This link joins a robot's roll reducer to its wrist and houses two wrist motors. Origin: where roll and bend axes cross; x ahead, y left, z up.

- Roll reducer: 62 mm end at x = −218, sixteen M3 threads on a 54 circle, with a 3 mm locating pin among them at y = 27; an 18 mm cable pipe with a 44 x 2 flange in its middle.
- Wrist: hub of 34 radius, 27.5 to each side; a 70 mm head starts 42 ahead of the axis and swings ±125°.
- Bend reducer: 50 mm body, 65 flange seated at y = 44, six M3 on a 58 circle. Opposite: a 58 x 7 bearing, y = −28.6 to −35.6.
- Motors: 40 square, 92 long, crosswise at x = −103, z = ±20.5; one goes in from each side, and its belt runs outside y = ±44.
- Right side: M20 user socket at (−170, −5), air fittings at (−181, 30) and (−161, 30), in x and z.
- Zeroing: for the roll, a round-nosed 5 mm key lies on z = 70 at y = 0, in a groove here and in a slotted block behind, which ends at x = −223. For the bend, a 4 mm pin at (20, 27), in x and z, goes through the right prong into the wrist, between hub and head.

Up to 113 N m bends the root. Yearly need: 1,000.

The wrist needs support on both sides, so the front is a fork. Its bosses stand 59 apart, 2 clear of the hub on each side. Elsewhere the gap is 75, which lets the 70 mm head swing through with 2.5 to spare.

The stacked motors fill z = ±40.5. Side windows 85 high let them in, and the body round them is 96 high. Both sides are faced at y = ±44 as seats for motors, covers and bend reducer.

At the root, an 8 mm wall takes sixteen M3 screws from inside. The 113 N m puts 4 x 113 / (16 x 0.054) = 520 N on the worst of them. A 62 mm square hatch in the fork's back wall lets a long driver reach all sixteen, and later the wiring.

A hollow shape with this many openings suits a sand casting in A356, parted midway between the prongs. It is milled from both sides and from the root. A raised pad on the right gives the user's socket and fittings a flat face.

CAD program (CadQuery, mm):

```python
"""Forearm. The origin here lies on the roll axis, 300 behind the brief's: take 300 off x to get the brief's x."""

import math
import cadquery as cq

FOREARM_L = 300
STOCK = 2  # on cast faces that are machined
DRAFT = 1.5
LEAD = 0.5  # lead-in chamfer of seats and spigots
PLAY = 0.02  # off the diameter of a spigot
PITCH = {3: 0.5, 4: 0.7, 5: 0.8, 6: 1, 8: 1.25, 10: 1, 12: 1.75, 20: 1.5}  # M10 and M20 are fine
CLEAR = {3: 3.4, 4: 4.5, 5: 5.5, 6: 6.6, 8: 9}
POINT = 140  # drill point
UP = (0, 0, 1)
AHEAD = (1, 0, 0)
BACK = (-1, 0, 0)
FAR = (0, 1, 0)
NEAR = (0, -1, 0)


def level(z):
    return cq.Plane.XY(origin=(0, 0, z))


def side(y):
    return cq.Plane.XZ(origin=(0, y, 0))


def across(x):
    return cq.Plane.YZ(origin=(x, 0, 0))


def facing(way, x=0, y=0, z=0):
    """A frame at that point whose Z runs along one of the six ways."""
    return cq.Plane(origin=(x, y, z), xDir=FAR if way[0] else AHEAD, normal=way)


def on(plane, points):
    return [plane.toWorldCoords(p).toTuple() for p in points]


def polar(r, angle):
    return r * math.cos(math.radians(angle)), r * math.sin(math.radians(angle))


def ring(frame, circle, count, first=0):
    """The points of a bolt circle."""
    return on(frame, [polar(circle / 2, first + 360 * k / count) for k in range(count)])


def lean(height, angle=DRAFT):
    return height * math.tan(math.radians(angle))


def corners(u0, u1, v0, v1, r):
    """The four circles of a rounded rectangle."""
    return [(u1 - r, v0 + r, r), (u1 - r, v1 - r, r), (u0 + r, v1 - r, r), (u0 + r, v0 + r, r)]


def wrap(plane, circles, grow=0):
    """The outline that runs anticlockwise round circles (u, v, r) on their tangents."""
    circles = [(u, v, r + grow) for u, v, r in circles]
    if len(circles) == 1:
        u, v, r = circles[0]
        return cq.Workplane(plane).moveTo(u, v).circle(r).val()
    runs = []
    for (ua, va, ra), (ub, vb, rb) in zip(circles, circles[1:] + circles[:1]):
        out = math.atan2(vb - va, ub - ua) - math.acos((ra - rb) / math.hypot(ub - ua, vb - va))
        c, s = math.cos(out), math.sin(out)
        runs.append(((ua + ra * c, va + ra * s), (ub + rb * c, vb + rb * s)))
    path = cq.Workplane(plane).moveTo(*runs[0][0])
    for (_, end), (onward, _) in zip(runs, runs[1:] + runs[:1]):
        path = path.lineTo(*end)
        if math.dist(end, onward) > 1e-6:
            path = path.tangentArcPoint(onward, relative=False)
    return path.close().val()


def loft(*wires):
    return cq.Workplane(obj=cq.Solid.makeLoft(list(wires), True))


def spin(profile, frame):
    """Revolves a half section (r, z) about the frame's Z; a corner (r, z, radius) is rounded."""
    section = cq.Sketch().polygon([p[:2] for p in profile + profile[:1]])
    for r, z, radius in (p for p in profile if len(p) == 3):
        section = section.vertices(cq.selectors.NearestToPointSelector((r, z, 0))).fillet(radius).reset()
    plane = cq.Plane(origin=frame.origin, xDir=frame.xDir, normal=frame.yDir * -1)
    return cq.Workplane(plane).placeSketch(section).revolve(360, (0, 0, 0), (0, 1, 0))


def prism(plane, circles, height, way, draft=0):
    """Extrudes a wrapped outline along a way, with draft."""
    run = cq.Vector(way) * height
    if draft:
        end = cq.Plane(origin=plane.origin + run, xDir=plane.xDir, normal=plane.zDir)
        return loft(wrap(plane, circles), wrap(end, circles, -lean(height, draft)))
    return cq.Workplane(obj=cq.Solid.extrudeLinear(wrap(plane, circles), [], run))


class Holes:
    """Like holes. kind: drill (clearance), tap, ream, seat (flat floor) or bore (a fit, with its lead-in)."""

    def __init__(self, name, kind, at, way, d, depth, through=False):
        self.name = name
        self.kind = kind
        self.at = at
        self.way = way
        self.d = d
        self.depth = depth
        self.through = through

    @property
    def core(self):
        """Diameter and full depth of the drill that goes before a tap or reamer."""
        if self.kind == "tap":
            return round((self.d - PITCH[self.d]) * 20 + 0.01) / 20, self.depth + min(3 * PITCH[self.d], 3)
        return self.d - 0.2, self.depth + 1

    @property
    def section(self):
        r = self.d / 2
        mouth = [(r + LEAD, 0), (r, LEAD)] if self.kind == "bore" else [(r, 0)]
        end = [(0, self.depth)]
        if self.kind in ("tap", "ream") and not self.through:
            d, depth = self.core
            end = [(d / 2, self.depth), (d / 2, depth), (0, depth + d / 2 / math.tan(math.radians(POINT / 2)))]
        return [(0, 0), *mouth, (r, self.depth), *end]


def machine(body, *groups):
    """Cuts the holes from the piece."""
    tools = [spin(holes.section, facing(holes.way, *p)).val() for holes in groups for p in holes.at]
    return cq.Workplane(obj=body.val().cut(*tools).clean())


class CupGear:
    """A housed strain wave gear. Its origin is the input face of the flange, and the output lies along Z."""

    def __init__(self, circle, screws, body_d):
        self.circle = circle
        self.screws = screws
        self.body_d = body_d


class HatGear:
    """A hollow strain wave gear. Its origin is the outer face of the large flange, and the small face lies along Z."""

    def __init__(self, length, small_d, small_circle, small_screws):
        self.length = length
        self.small_d = small_d
        self.small_circle = small_circle
        self.small_screws = small_screws


GEAR_4 = HatGear(length=40, small_d=62, small_circle=54, small_screws=16)  # closed by its own bearings and seals, and greased for life
GEAR_5 = CupGear(circle=58, screws=6, body_d=50)  # the same; its input shaft runs in two ball bearings
DOWEL_D = 3
DOWEL_DEPTH = 5.3
ZERO_PIN = 4
ZERO_KEY = 5
ZERO_DEPTH = 2
BEND_ZERO = (20, 27)
BLOCK_W = 28
BLOCK_H = 17
BLOCK_SEAT = 56
ROOT_X, ROOT_R, ROOT_WALL_X = 80, 55, 90
ZERO_LUG = (ROOT_X + 1, ROOT_X + 12, ROOT_R - 12, BLOCK_SEAT + BLOCK_H - 1)  # carries the groove for the key that zeroes the roll, and faces the slotted block behind
FORE_H, FORE_SIDE, FORE_WALL = 48, 44, 6
FORK_X, FORK_GAP, BOSS_GAP, BOSS_R = 225, 37.5, 29.5, 38
COVER_X = 159
COVER_SCREWS = [(167, -40), (167, 40), (255, -41), (255, 41), (341.5, 0)]
SERVICE_Y, SERVICE_PAD = -58, (101, 157, -30, 45)
FORK_BEARING = (45, 58, 7)  # 6809
WRIST_BELT_SPAN = 105
WRIST_MOTOR_Z = 20.5
WRIST_MOTOR_X = FOREARM_L - math.sqrt(WRIST_BELT_SPAN**2 - WRIST_MOTOR_Z**2)
ROLL_SEAT = 42


class Clip:
    """A rubber-lined P-clip. Its origin is the foot of its screw, and the bundle runs along X."""

    def __init__(self, bore):
        self.bore = bore

    @property
    def reach(self):
        return self.bore / 2 + 7

    def centre(self, along=0):
        return along, self.reach, self.bore / 2 + CLIP_T


CLIP_T = 2.5
ROLL_CLIP = Clip(12)
FORE_POST, FORE_POST_L, FORE_POST_SEAT = (112, -ROLL_CLIP.reach), 30, 50  # x and z
FORE_POST_Y = ROLL_CLIP.centre()[2] + FORE_POST_L
FORE_OUTLINE = [(FOREARM_L, 0, FORE_H), (COVER_X - 4, FORE_H - 4, 4), (COVER_X - 4, 4 - FORE_H, 4)]
FORE_ROWS = [(ROOT_X + 12, 50, 46, 42), (118, 53, 47, 20), (COVER_X, 55, FORE_H + 0.5, 12), (COVER_X + 3, 42, FORE_H - 2, 10)]  # x, half width, half height, corner radius
WINDOW_X, HATCH = (173, 219), 31
BAY_X, BAYS = 163, [(6.5, 34.5), (-34.5, -20.5)]  # widen each window: one lets a motor in with its plugs on, the other lets the earth out
FORK_BORES = [(FAR, GEAR_5.body_d), (NEAR, FORK_BEARING[1])]


def fore_section(x, y, z, r):
    """A rounded section whose top and bottom rise to the parting."""
    crown = lean(y - r) + 0.1
    low_far, high_far, high_near, low_near = corners(-y, y, crown - z, z - crown, r)
    return wrap(across(x), [low_far, high_far, (0, z - r, r), high_near, low_near, (0, r - z, r)])


def forearm_skin():
    far, near = [
        loft(wrap(side(0), FORE_OUTLINE, 1), wrap(side(way[1] * (FORE_SIDE + STOCK)), FORE_OUTLINE))
        for way in (FAR, NEAR)
    ]
    root = [(0, ROOT_X - STOCK), (ROOT_R, ROOT_X - STOCK), (ROOT_R, ROOT_X + 9, 3), (ROOT_R - 12, ROOT_X + 18), (0, ROOT_X + 20)]
    skin = (
        far.union(near)
        .union(loft(*[fore_section(*row) for row in FORE_ROWS]))
        .union(spin(root, facing(AHEAD)))
        .union(prism(side(-20), corners(*SERVICE_PAD, 10), -20 - SERVICE_Y + STOCK, NEAR, DRAFT))
    )
    for way in (FAR, NEAR):
        skin = skin.union(prism(side(0), corners(*ZERO_LUG, 2), BLOCK_W / 4, way, DRAFT))
    return skin


def fork_gap():
    gap = prism(level(-70), corners(FORK_X, FOREARM_L + 70, -FORK_GAP, FORK_GAP, 1), 140, UP)
    boss = [(0, BOSS_GAP), (BOSS_R, BOSS_GAP, 1), (BOSS_R + 0.5, FORK_GAP + 1), (0, FORK_GAP + 1)]
    for way, bore in FORK_BORES:
        gap = gap.cut(spin(boss, facing(way, FOREARM_L)))
        gap = gap.union(prism(side(0), [(FOREARM_L, 0, bore / 2 - STOCK)], FORE_SIDE + 10, way))
    return gap


def forearm_room():
    y, z = FORE_SIDE - FORE_WALL - 1, FORE_H - FORE_WALL
    room = loft(
        wrap(across(ROOT_WALL_X + STOCK), corners(-y, y, 4 - z, z - 4, 30)),
        wrap(across(120), corners(-y - 8, y + 8, 1 - z, z - 1, 14)),
        wrap(across(COVER_X - 14), corners(-y - 9, y + 9, -z, z, 8)),
        wrap(across(COVER_X - 5), corners(-y, y, -z, z, 8)),
        wrap(across(WINDOW_X[0] + 8), corners(-y, y, -z, z, 8)),
    )
    room = room.union(prism(side(-60), corners(*WINDOW_X, -z - 0.5, z + 0.5, 2), 120, FAR))
    for way in (FAR, NEAR):
        for bay in BAYS:
            low, high = sorted(way[1] * v for v in bay)
            room = room.union(prism(side(0), corners(BAY_X, WINDOW_X[0] + 8, low, high, 4), 60, way))
    return (
        room.cut(prism(side(FORE_POST_Y), [(*FORE_POST, 6)], 12, FAR, -10))
        .union(prism(across(WINDOW_X[1] - 5), corners(-HATCH, HATCH, -HATCH, HATCH, 14), 20, AHEAD))
        .union(prism(across(ROOT_X - 10), [(0, 0, 16)], 30, AHEAD))
    )


def dowel_spot(frame, gear):
    """Where a reducer's dowel stands: between two screws of its output."""
    return ring(frame, gear.small_circle, 1)


def output_ring(frame, gear):
    return ring(frame, gear.small_circle, gear.small_screws, 180 / gear.small_screws)


def flange_ring(frame, gear, turn):
    return ring(frame, gear.circle, gear.screws, 180 / gear.screws + turn)


PIPE_4 = (18, 16, 44, 2)
BELT_SLANT = math.degrees(math.asin(WRIST_MOTOR_Z / WRIST_BELT_SPAN))
GEAR_5_TURN = 30 - BELT_SLANT
PLATE_EARS = [(28, -WRIST_MOTOR_Z), (-32, -6)]  # of a wrist motor's plate, rearward and outward from the motor: the front one lies on the prong, midway between the belt's runs
USER_SOCKET = (130, -5)
FITTING_SCREWS = [(111, 37), (147, 37), (129, 24)]
FITTINGS = [(119, 30), (139, 30)]
LID_SCREWS = [(y, z) for y in (-20, 20) for z in (-37, 37)]
ROLL_OUT_X, ROOT_BORE = ROLL_SEAT + GEAR_4.length, 36
FORE_EARTH = (167.5, FORE_SIDE, -11)  # on the bare face under the far cover


def side_screws(way):
    """Tapped holes of one side of the forearm: the cover's and the motor plate's."""
    ears = [(WRIST_MOTOR_X - u, way * (WRIST_MOTOR_Z + v)) for u, v in PLATE_EARS]
    groups = (("cover screws in the corners", COVER_SCREWS[:2], 14), ("cover and motor plate screws", COVER_SCREWS[2:] + ears, 10))
    return [Holes(name, "tap", on(side(way * FORE_SIDE), points), (0, -way, 0), 3, depth) for name, points, depth in groups]


FORE_FAR = [
    Holes("bend reducer seat", "bore", [(FOREARM_L, FORE_SIDE, 0)], NEAR, GEAR_5.body_d, FORE_SIDE - BOSS_GAP, True),
    *side_screws(1),
    Holes("bend reducer screws", "tap", flange_ring(facing(NEAR, FOREARM_L, FORE_SIDE), GEAR_5, GEAR_5_TURN), NEAR, 3, 8),
    Holes("earth screw", "tap", [FORE_EARTH], NEAR, 4, FORE_WALL + 1, True),
    Holes("seat for the post's screw", "seat", on(side(FORE_POST_SEAT + 4), [FORE_POST]), NEAR, 8, 4),
    Holes("post's screw", "drill", on(side(FORE_POST_SEAT), [FORE_POST]), NEAR, CLEAR[4], FORE_POST_SEAT - FORE_POST_Y, True),
]
FORE_NEAR = [
    Holes("bearing seat", "bore", [(FOREARM_L, -FORE_SIDE, 0)], FAR, FORK_BEARING[1] + PLAY, FORE_SIDE - BOSS_GAP, True),  # with room for retaining compound
    *side_screws(-1),
    Holes("zeroing hole", "ream", on(side(-FORE_SIDE), [(FOREARM_L + BEND_ZERO[0], BEND_ZERO[1])]), FAR, ZERO_PIN, FORE_SIDE - BOSS_GAP, True),
    Holes("air ways", "drill", on(side(SERVICE_Y), FITTINGS), FAR, 7, 19, True),
    Holes("fitting plate screws", "tap", on(side(SERVICE_Y), FITTING_SCREWS), FAR, 3, 7),
    Holes("user socket", "tap", on(side(SERVICE_Y), [USER_SOCKET]), FAR, 20, 13.5, True),
]
FORE_BEHIND = [
    Holes("reducer pilot", "bore", [(ROOT_X, 0, 0)], AHEAD, GEAR_4.small_d, ROLL_OUT_X - ROOT_X),
    Holes("seat of the cable pipe", "bore", [(ROLL_OUT_X, 0, 0)], AHEAD, PIPE_4[2], PIPE_4[3]),
    Holes("cable bore", "seat", [(ROLL_OUT_X, 0, 0)], AHEAD, ROOT_BORE, ROOT_WALL_X + STOCK - ROLL_OUT_X, True),
    Holes("root screws", "drill", output_ring(facing(AHEAD, ROLL_OUT_X), GEAR_4), AHEAD, CLEAR[3], ROOT_WALL_X + STOCK - ROLL_OUT_X, True),
    Holes("dowel", "ream", dowel_spot(facing(AHEAD, ROLL_OUT_X), GEAR_4), AHEAD, DOWEL_D, DOWEL_DEPTH),
]
FORE_GROOVE = Holes("zeroing groove", "seat", [(ROOT_X, 0, ZERO_LUG[3] - ZERO_DEPTH + ZERO_KEY / 2)], AHEAD, ZERO_KEY, ZERO_LUG[1] + 1 - ROOT_X)
BACK_FACE = Holes("face for the screw heads", "seat", [(ROOT_WALL_X, 0, 0)], AHEAD, GEAR_4.small_circle + 7, STOCK + 1)
FORE_DRAIN = (140, 23, -FORE_H)
FORE_JIG = [
    Holes("lid screws", "tap", on(across(FORK_X), LID_SCREWS), BACK, 3, FORK_X - WINDOW_X[1], True),
    Holes("drain plug", "tap", [FORE_DRAIN], UP, 6, FORE_WALL + 1, True),
]


def make_forearm():
    forearm = forearm_skin().cut(forearm_room()).cut(fork_gap())
    # the root and the service pad are faced off
    forearm = forearm.intersect(cq.Workplane(origin=(ROOT_X, SERVICE_Y, -100)).box(400, 200, 200, centered=False))
    for y in (FORE_SIDE, -FORE_SIDE - 20):
        forearm = forearm.cut(cq.Workplane(origin=(COVER_X - 1, y, -60)).box(361 - COVER_X, 20, 120, centered=False))
    return machine(forearm, *FORE_FAR, *FORE_NEAR, *FORE_BEHIND, FORE_GROOVE, BACK_FACE, *FORE_JIG)


result = make_forearm()
```
